This axle carries two wheels of a robot that runs on pipe rails. The same part serves as driven and as idle axle. Positions are from its middle.

- Bearings: two pillow blocks centred at ±185 mm, bore 25 mm. Their inner rings reach from 165.2 to 199.3 mm and must be located endways.
- Outside them, on one end: a 22 mm spacer, a 28 mm long hub (sprocket or encoder) centred at 235.3 mm, and another 22 mm spacer. On the other end: one 72 mm spacer.
- Wheels: aluminium hubs, bore 25 mm, from 271.3 to 313 mm on both ends. They must come off outward.
- Hubs and wheels have keyways for 8 × 7 mm keys.
- An M8 × 25 screw with a washer stack holds each wheel; 15.5 mm of it reaches the axle.
- Load: up to 1,080 N on a wheel, at 279.5 mm, and a nearly level chain pull of 1,540 N at 225 mm. Torque: 44 N m peak, possibly all on one wheel. The treads are 125 mm in diameter.
- Damp air; 100 a year.

Everything slides on from the ends, so the axle needs one shoulder per side and a straight journal outside it. I start from 30 mm bright C45 bar, leave the middle as it is and turn both ends to 25 h7. The shoulders stand at ±165.2 mm, where the bearing rings begin. Each end stops at 312 mm, 1 mm short of the wheel's face, so the end screw clamps wheel, spacers and ring against the shoulder instead of bottoming on the axle.

Bending is greatest at the bearing. The wheel's load gives 1,080 N × 94.5 mm = 102 N m and the chain, nearly at right angles, 1,540 N × 40 mm = 62 N m. With all 44 N m on that wheel, the pipe pushes on its tread with 44 N m / 62.5 mm = 704 N. In one direction of drive this acts the same way as the chain and adds 704 N × 94.5 mm = 67 N m to its 62. All three together make 164 N m. Over 1,534 mm³ that is about 107 MPa, which C45 carries.

Three keyseats, 4 mm deep, are milled in line: 32 mm long for the wheels and 25 mm for the hub. With all 44 N m on one wheel, its key presses on the aluminium with 3,520 N over 24 × 3 mm, or 49 MPa. The M8 threads are 20 mm deep. Zinc protects the steel, with the fits masked.

The part in build123d (millimetres):

```python
"""Axle. Both ends carry a bearing, spacers and a wheel, drawn up to the shoulder by an end screw."""

from build123d import *

X = Vector(1, 0, 0)
Z = Vector(0, 0, 1)
SIDES = (1, -1)  # right, left
PITCH = {3: 0.5, 4: 0.7, 5: 0.8, 6: 1.0, 8: 1.25, 10: 1.5}  # ISO metric coarse
RAIL_X = 185
GAUGE, PIPE_D, SIDE_PLAY = 550, 51, 4.5  # pipe rail standard
AXLE_D, JOURNAL_D, JOURNAL_FIT = 30, 25, 0.02  # 25 h7
BLOCK_RING, RING_OUT = 34.1, 14.3  # UC205 inner ring and its short side; the collar faces inward
FLANGE_X = GAUGE / 2 + PIPE_D / 2 + SIDE_PLAY
PILOT_L = 8
STACK_X = RAIL_X + RING_OUT
SHOULDER_X = STACK_X - BLOCK_RING
SHORT_SPACER = 22
HUB_W = 28
HUB_X = STACK_X + SHORT_SPACER
AXLE_END = FLANGE_X + PILOT_L - 1
KEY_W = 8
KEYSEAT = 4
WHEEL_KEY, WHEEL_KEY_X, HUB_KEY = 32, 290, 25


def at(point, out=Z, across=None):
    """A place at point whose own z points along out, and whose own x along across."""
    return Location(Plane(Vector(point), x_dir=across, z_dir=out))


def tap(d, points, depth, out=Z):
    """Blind threads, with three pitches of core hole under them."""
    with Locations(*[at(point, out) for point in points]):
        Hole(d / 2, depth)
        Hole(round(d - PITCH[d], 1) / 2, depth + 3 * PITCH[d])


def turned(*profile):
    """Revolves the half section (radius, z) about z."""
    with BuildSketch(Plane.XZ) as half:
        Polygon(*profile, align=None)
    revolve(half.sketch, Axis.Z)


r, big = (JOURNAL_D - JOURNAL_FIT) / 2, AXLE_D / 2
half = [(r - 1, AXLE_END), (r, AXLE_END - 1), (r, SHOULDER_X), (big, SHOULDER_X)]
with BuildPart() as axle:
    turned((0, AXLE_END), *half, *[(x, -z) for x, z in half[::-1]], (0, -AXLE_END))
    for s in SIDES:
        tap(8, [(0, 0, s * AXLE_END)], 20, Z * s)
    with BuildSketch(Plane((JOURNAL_D / 2 - KEYSEAT, 0, 0), x_dir=Z, z_dir=X)):
        with Locations((WHEEL_KEY_X, 0), (-WHEEL_KEY_X, 0)):
            SlotOverall(WHEEL_KEY, KEY_W)
        with Locations((HUB_X + HUB_W / 2, 0)):
            SlotOverall(HUB_KEY, KEY_W)
    extrude(amount=KEYSEAT, mode=Mode.SUBTRACT)

result = axle.part
```
